This toy tank needs an endless track for each side, 40,000 a year, that pupils stretch on by hand. Nothing on the tank adjusts the tension, and the driving wheel has no teeth.

Seen from the side, with x from the tank's middle and z up, the track runs round rubber-tyred wheels: two of 41 mm at (±74, 37.5) and two of 30 mm at (±39, 17). The large wheel at one end drives. Their treads are 14 mm wide and centred on the track; the outer edge slopes away, 1.5 mm across for 4 mm of radius. The small wheels' tyres are 9 mm wide and centred 1 mm further out.

The hull wall is 12 mm inside the track's centre line, and the wheels can float 0.3 mm sideways. The track must not rub on it. Both tracks together must pull 1.3 N. It should look like a tank track, with separate shoes.

With no adjuster, the loop must bring its own tension. The path round the wheels is 431 mm long, so I mould the inner face 12 mm shorter, in natural rubber of 65 Shore A. Stretched 2.8 %, it should hold about 2.5 N.

A full 3 mm belt would be stiff to stretch and bend. Forty-five raised slats give the look; between them, gaps of 4.2 mm thin the band to 1.6 mm. Three windows in each gap leave 7 mm of its 21 mm width, and these soft bridges do most of the stretching.

Round lugs, 2 mm high, straddle the large wheels with 0.3 mm of play a side. Their inner faces lean like the wheel's shoulder. With the wheels' own float, 0.9 mm remains to the hull.

The outer face falls 0.9 mm towards both edges. The loop is pressed round a mandrel that forms windows and lugs, then stretched off. Loss of tension with age needs testing.

The part in FreeCAD (millimetres):

```python
"""Track, drawn in the side view: x is the brief's x, y is the brief's z (up), and z runs across the tank from the track's centre line."""

import math
import FreeCAD as App
import Part
from FreeCAD import Vector

TRACK_Y, TRACK_W, TRACK_T = 50, 21, 3
END_GRIP, ROAD_GRIP = 2, 1  # drawn unstretched, it is this far inside the tyres; fitted, it lies on them
SLATS, SLAT_GAP, BAND_T = 45, 4.2, 1.6
CROWN_W, CROWN_H = 4, 0.9
MID_WINDOW, SIDE_WINDOW, SIDE_WINDOW_Y = 8, 3, 7.5
SLAT_MARK, SLAT_MARK_Y = (2, 0.25, 2), 4.5  # two small square marks on each slat
LUG_L, LUG_W, LUG_H = 4.8, 2, 2  # a row of round guide lugs inside each edge
LUG_PLAY = 0.3  # to the end tyres' tread: with the axle's play the track stays 0.9 off the hull
END_TYRE_D = 41
ROAD_TYRE_D = 30
END_X, END_Z = 74, 37.5
ROAD_X, ROAD_Z = 39, ROAD_TYRE_D / 2 - ROAD_GRIP + TRACK_T
END_FACE_Y = 59
HUB_PROUD = 0.5
SHOULDER_D = 33
SHOULDER_H = 1.5


def sin(degrees):
    return math.sin(math.radians(degrees))


def cos(degrees):
    return math.cos(math.radians(degrees))


def centred_box(size, centre):
    size = Vector(*size)
    return Part.makeBox(size.x, size.y, size.z, Vector(*centre) - size * 0.5)


def track_line(grow=0):
    """The edges of the closed line round the four tyres, `grow` outside the track's inner face; it runs clockwise from the +x end of the upper run."""
    big, small = END_TYRE_D / 2 - END_GRIP + grow, ROAD_TYRE_D / 2 - ROAD_GRIP + grow
    dx, dz = END_X - ROAD_X, END_Z - ROAD_Z
    leave = math.degrees(math.atan2(dz, dx) - math.asin((big - small) / math.hypot(dx, dz))) - 90
    middle = (leave - 90) / 2
    end = lambda way, angle: Vector(way * (END_X + big * cos(angle)), END_Z + big * sin(angle), 0)
    road = lambda way, angle: Vector(way * (ROAD_X + small * cos(angle)), ROAD_Z + small * sin(angle), 0)
    loop = [
        Part.Arc(end(1, 90), end(1, 0), end(1, leave)),
        Part.LineSegment(end(1, leave), road(1, leave)),
        Part.Arc(road(1, leave), road(1, middle), road(1, -90)),
        Part.LineSegment(road(1, -90), road(-1, -90)),
        Part.Arc(road(-1, -90), road(-1, middle), road(-1, leave)),
        Part.LineSegment(road(-1, leave), end(-1, leave)),
        Part.Arc(end(-1, leave), end(-1, 0), end(-1, 90)),
        Part.LineSegment(end(-1, 90), end(1, 90)),
    ]
    return [curve.toShape() for curve in loop]


def place_at(edge, parameter):
    """The place on an edge of the track line, x along it and y outward."""
    way = edge.tangentAt(parameter)
    turn = App.Rotation(Vector(0, 0, 1), math.degrees(math.atan2(way.y, way.x)))
    return App.Placement(edge.valueAt(parameter), turn)


def track_stations(offset):
    """One place a pitch on the track's inner face, x along it and y outward: offset 0 at the slats, 0.5 at the gaps."""
    line = track_line(BAND_T / 2)
    pitch = sum(edge.Length for edge in line) / SLATS
    inward = App.Placement(Vector(0, -BAND_T / 2, 0), App.Rotation())
    places = []
    for k in range(SLATS):
        along = (k + offset) * pitch
        for edge in line:
            if along <= edge.Length:
                break
            along -= edge.Length
        places.append(place_at(edge, edge.getParameterByLength(along)) * inward)
    return places


gap = centred_box((SLAT_GAP, TRACK_T, TRACK_W + 2), (0, BAND_T + TRACK_T / 2, 0))
gap = gap.multiFuse([
    centred_box((SLAT_GAP, 2 * BAND_T, width), (0, BAND_T / 2, z))
    for width, z in ((MID_WINDOW, 0), (SIDE_WINDOW, -SIDE_WINDOW_Y), (SIDE_WINDOW, SIDE_WINDOW_Y))
]).removeSplitter()

face = END_FACE_Y - HUB_PROUD - SHOULDER_H - TRACK_Y + LUG_PLAY
slope = SHOULDER_H / ((END_TYRE_D - SHOULDER_D) / 2)

# the lugs' inner faces lean like the end tyres' shoulder
low = -(face + LUG_W)
lug_arc = Part.Arc(Vector(-LUG_L / 2, 0, low), Vector(0, -LUG_H, low), Vector(LUG_L / 2, 0, low)).toShape()
lug_top = Part.makePolygon([
    Vector(LUG_L / 2, 0, low),
    Vector(LUG_L / 2, BAND_T / 2, low),
    Vector(-LUG_L / 2, BAND_T / 2, low),
    Vector(-LUG_L / 2, 0, low),
])
lugs = Part.Face(Part.Wire([lug_arc] + lug_top.Edges)).extrude(Vector(0, 0, 2 * (face + LUG_W)))
between = [
    Vector(-LUG_L, y, way * (face - slope * y))
    for way, y in ((1, BAND_T), (-1, BAND_T), (-1, -2 * LUG_H), (1, -2 * LUG_H))
]
lugs = lugs.cut(Part.Face(Part.makePolygon(between + between[:1])).extrude(Vector(2 * LUG_L, 0, 0)))

# the crowned section of the track, carried round the tyres run by run
corners = [
    Vector(0, 0, -TRACK_W / 2),
    Vector(0, TRACK_T - CROWN_H, -TRACK_W / 2),
    Vector(0, TRACK_T, -TRACK_W / 2 + CROWN_W),
    Vector(0, TRACK_T, TRACK_W / 2 - CROWN_W),
    Vector(0, TRACK_T - CROWN_H, TRACK_W / 2),
    Vector(0, 0, TRACK_W / 2),
]
section = Part.Face(Part.makePolygon(corners + corners[:1]))
runs = []
for edge in track_line():
    start = section.transformed(place_at(edge, edge.FirstParameter).toMatrix())
    if isinstance(edge.Curve, Part.Circle):
        angle = math.degrees(edge.Length / edge.Curve.Radius)
        runs.append(start.revolve(edge.Curve.Center, Vector(0, 0, -1), angle))
    else:
        runs.append(start.extrude(edge.valueAt(edge.LastParameter) - edge.valueAt(edge.FirstParameter)))
track = runs[0].multiFuse(runs[1:]).removeSplitter()

track = track.cut([gap.transformed(place.toMatrix()) for place in track_stations(0.5)])

slats = track_stations(0)
track = track.multiFuse([lug.transformed(place.toMatrix()) for place in slats for lug in lugs.Solids])
track = track.removeSplitter()
marks = [
    centred_box((SLAT_MARK[0], 2 * SLAT_MARK[1], SLAT_MARK[2]), (0, TRACK_T, z))
    for z in (-SLAT_MARK_Y, SLAT_MARK_Y)
]
track = track.cut([mark.transformed(place.toMatrix()) for place in slats for mark in marks])

result = track.removeSplitter()
Part.show(result)
```
